This is the floor, sides and back of a cash drawer's case. Positions in mm: x from the middle, y back from the case's front, z up from the counter.
- Underside z 17, back face y 350. Cover inside: x ±166.7, z 105.2. At the front its hem and frame reach back to y 5.
- M4 standoffs, 7.1 holes: (±146, 13.5), (±146, 336.5), (±152, 55), (±152, 295).
- Front roller studs, 3.5 tails: seats x ±160, y 22.5, z 61.1. Tracks, 0.91 thick, z 27.6 to 50.2, have inner faces at x ±160.
- Buffer studs, 3.5 tails: (±22, 48), (±22, 304.8); 130 N each.
- Back: M3 screws x ±36, z 43; 11 mm cable bush x 100, z 44.
- A lock arm, 16 wide, swings down from the left about x 0, z 46, to z 20. Draw its front face from y 25 to 25.8 and hold it.
- Drawer floor: z 27.3.
- The open drawer lifts the back with 20 N; the counter may be drilled.
- 50,000 yearly.

Nearly everything here is a position on a floor or an upright wall, so one sheet, blanked and folded, does it: 1.21 mm DC01, powder-coated. M4 would get 1.7 turns in that, hence plain holes for clinched standoffs.

The side walls are 51 mm high above the counter, enough to back the tracks, and rise to 72 only at the front rollers. There a pad is pressed in by 0.91 mm, the track's thickness, so the stud seats in the same plane as the track's face.

The lock arm is caught by a strap cut along both sides and raised 6.5 mm. Its top is at z 24.7, which overlaps the arm by 4.7 mm and clears the drawer by 2.5. Turned 7 degrees, its rear face draws the arm back as it swings in.

Two keyholes at y 318 slide sideways under 5 mm counter screws. So far back, they have a long lever against the lifting. The rear wall fills the cover to within 0.5 mm each side.

The model, in CadQuery:

```python
"""Base."""

import cadquery as cq

T_SKIN = 0.76
T_BODY = 0.91
T_BASE = 1.21
T_STRIKER = 2.28
WIDTH, DEPTH, TOP = 335, 350, 106
FOOT_H = 17
FOOT_X = 146
FOOT_Y = 13.5
RIM = 5  # depth of the hem and of the frame
COVER_SCREW_X, COVER_SCREW_Y = 152, 55
BASE_TOP = FOOT_H + T_BASE
M3_CLEAR = 3.4
STANDOFF_D = 7.1
BUSH_X, BUSH_Z, BUSH_D = 100, 44, 11
KEYHOLE_X, KEYHOLE_Y, KEYHOLE_D, KEYHOLE_W, KEYHOLE_L = 105, 318, 11, 5.5, 12  # slide under two 5 mm screws in the counter, which hold the rear down
TRAVEL, OVERTRAVEL = 225, 1.5  # full out and without its tray, the drawer is tilted up over its stop and comes out
SLAM = OVERTRAVEL + 2  # how far a slammed drawer runs in past shut; the rear buffers give over the last 2 mm
DRAWER_X = 153.3
DRAWER_REAR = 287
DRAWER_SIDE = 72
FRONT_DEPTH = 9
ROLLER_D = 20
ROLLER_W = 6
ROLLER_PLAY = 0.2
SIDE_PLAY = 0.5
FRONT_ROLLER_Y, FRONT_ROLLER_Z = FRONT_DEPTH + SLAM + ROLLER_D / 2, DRAWER_SIDE - T_BODY - ROLLER_D / 2
TRACK_X = DRAWER_X + ROLLER_PLAY + ROLLER_W + SIDE_PLAY
WALL_X, WALL_TOP, AXLE_PAD_D = TRACK_X + T_BODY, 51, 10
AXLE_TAIL = 3.5
BUFFER_D = 28
BUFFER_X = 22
LOCK_Z = 46
LOCK_L = 25
ARM_L, ARM_W = 26, 16
ABUTMENT_L, ABUTMENT_W, ABUTMENT_H, ABUTMENT_TURN = 38, 8, 6.5, 7
DRAW_IN = 0.8  # the slanted abutment draws the locked drawer in, so that the pawl falls back after a pulse
LEG_SCREW_X = 36
LEG_SCREW_Z = 43
HOLE_PLAY = 0.2
FEET = [(s * FOOT_X, y) for y in (FOOT_Y, DEPTH - FOOT_Y) for s in (-1, 1)]
COVER_SCREWS = [(s * COVER_SCREW_X, y) for y in (COVER_SCREW_Y, DEPTH - COVER_SCREW_Y) for s in (-1, 1)]
BUFFER_YS = (DRAWER_REAR - TRAVEL - BUFFER_D / 2, DRAWER_REAR + T_STRIKER + OVERTRAVEL + BUFFER_D / 2)
BUFFERS = [(s * BUFFER_X, y) for y in BUFFER_YS for s in (-1, 1)]
ARM_TOUCH = (ARM_W ** 2 / 4 - (BASE_TOP + ABUTMENT_H - LOCK_Z + ARM_L - ARM_W / 2) ** 2) ** 0.5  # where the locked arm's edge crosses the abutment's top
ABUTMENT_PLACE = cq.Location((ARM_TOUCH, LOCK_L + DRAW_IN, BASE_TOP), (0, 0, ABUTMENT_TURN)) * cq.Location((-10, -ABUTMENT_W / 2, 0))


def facing(y):
    """The upright plane at y, with x to the right and z up; its normal points to the front."""
    return cq.Workplane("XZ", origin=(0, y, 0))


def emboss(body, place, d, h, t, hole):
    """A round pad, raised h above the sheet's face at place."""
    pad = cq.Solid.makeCone(d / 2 + h, d / 2, h)
    bore = cq.Solid.makeCylinder(hole / 2, 2 * (h + t), cq.Vector(0, 0, -h - t))
    return (
        body.union(cq.Workplane(obj=pad.moved(place)))
        .cut(cq.Workplane(obj=pad.moved(place * cq.Location((0, 0, -t)))))
        .cut(cq.Workplane(obj=bore.moved(place)))
    )


def bridge(body, place, length, w, h, t):
    """A strap, cut along both sides and raised h above the sheet's face at place."""
    hump = (
        cq.Workplane("XZ")
        .polyline([(-length / 2, 0), (length / 2, 0), (length / 2 - h, h), (h - length / 2, h)])
        .close()
        .extrude(w / 2, both=True)
        .val()
    )
    return (
        body.union(cq.Workplane(obj=hump.moved(place)))
        .cut(cq.Workplane(obj=hump.moved(place * cq.Location((0, 0, -t)))))
    )


front, rear, floor_x = RIM + 0.2, DEPTH - 3, TRACK_X - 1
top = TOP - T_SKIN - 0.4
lip = DEPTH - T_BASE / 2 - 9  # front edge of the rear wall's top flange

# floor and side walls
inside = (
    cq.Workplane("XY", origin=(0, front, BASE_TOP))
    .box(2 * WALL_X, rear - front, DRAWER_SIDE - BASE_TOP, centered=(True, False, False))
    .edges("|Y and <Z").fillet(T_BASE)
)
base = (
    cq.Workplane("XY", origin=(0, front, FOOT_H))
    .box(2 * (WALL_X + T_BASE), rear - front, DRAWER_SIDE - FOOT_H, centered=(True, False, False))
    .edges("|Y and <Z").fillet(2 * T_BASE)
    .cut(inside)
)

# the side walls are tall only at the front rollers
base = base.cut(
    cq.Workplane("YZ")
    .polyline([(FRONT_ROLLER_Y + 11, DRAWER_SIDE), (FRONT_ROLLER_Y + 33, WALL_TOP), (rear, WALL_TOP), (rear, DRAWER_SIDE)])
    .close()
    .extrude(WIDTH, both=True)
)

# rear wall, bent up from the floor and forward at the top
inside = (
    cq.Workplane("XY", origin=(0, lip, BASE_TOP))
    .box(2 * floor_x, DEPTH - T_BASE - lip, top - T_BASE - BASE_TOP, centered=(True, False, False))
    .edges("|X and >Y").fillet(T_BASE)
)
rear_wall = (
    cq.Workplane("XY", origin=(0, lip, FOOT_H))
    .box(2 * floor_x, DEPTH - lip, top - FOOT_H, centered=(True, False, False))
    .edges("|X and >Y").fillet(2 * T_BASE)
    .cut(inside)
)
base = base.union(rear_wall)

# the rear wall fills the cover and backs its cut edge
base = base.union(
    facing(DEPTH)
    .center(0, (FOOT_H + top) / 2)
    .rect(WIDTH - 2.5, top - FOOT_H - 6)
    .extrude(T_BASE)
    .edges("|Y").fillet(1)
)
base = base.cut(
    facing(DEPTH)
    .pushPoints([(-LEG_SCREW_X, LEG_SCREW_Z), (LEG_SCREW_X, LEG_SCREW_Z)])
    .circle(M3_CLEAR / 2)
    .extrude(2)
)
base = base.cut(facing(DEPTH).center(BUSH_X, BUSH_Z).circle(BUSH_D / 2).extrude(2))

floor = cq.Workplane("XY", origin=(0, 0, FOOT_H))
for places, d in ((FEET + COVER_SCREWS, STANDOFF_D), (BUFFERS, AXLE_TAIL + HOLE_PLAY)):
    base = base.cut(floor.pushPoints(places).circle(d / 2).extrude(T_BASE))

for s in (-1, 1):
    axle = cq.Location((s * WALL_X, FRONT_ROLLER_Y, FRONT_ROLLER_Z), (0, -s * 90, 0))
    base = emboss(base, axle, AXLE_PAD_D, T_BODY, T_BASE, AXLE_TAIL + HOLE_PLAY)

# keyholes
base = base.cut(
    floor.pushPoints([(-KEYHOLE_X, KEYHOLE_Y), (KEYHOLE_X, KEYHOLE_Y)])
    .slot2D(KEYHOLE_L + KEYHOLE_W, KEYHOLE_W)
    .extrude(T_BASE)
)
base = base.cut(
    floor.pushPoints([(s * KEYHOLE_X + KEYHOLE_L / 2, KEYHOLE_Y) for s in (-1, 1)])
    .circle(KEYHOLE_D / 2)
    .extrude(T_BASE)
)

base = bridge(base, ABUTMENT_PLACE, ABUTMENT_L, ABUTMENT_W, ABUTMENT_H, T_BASE)

result = base
```
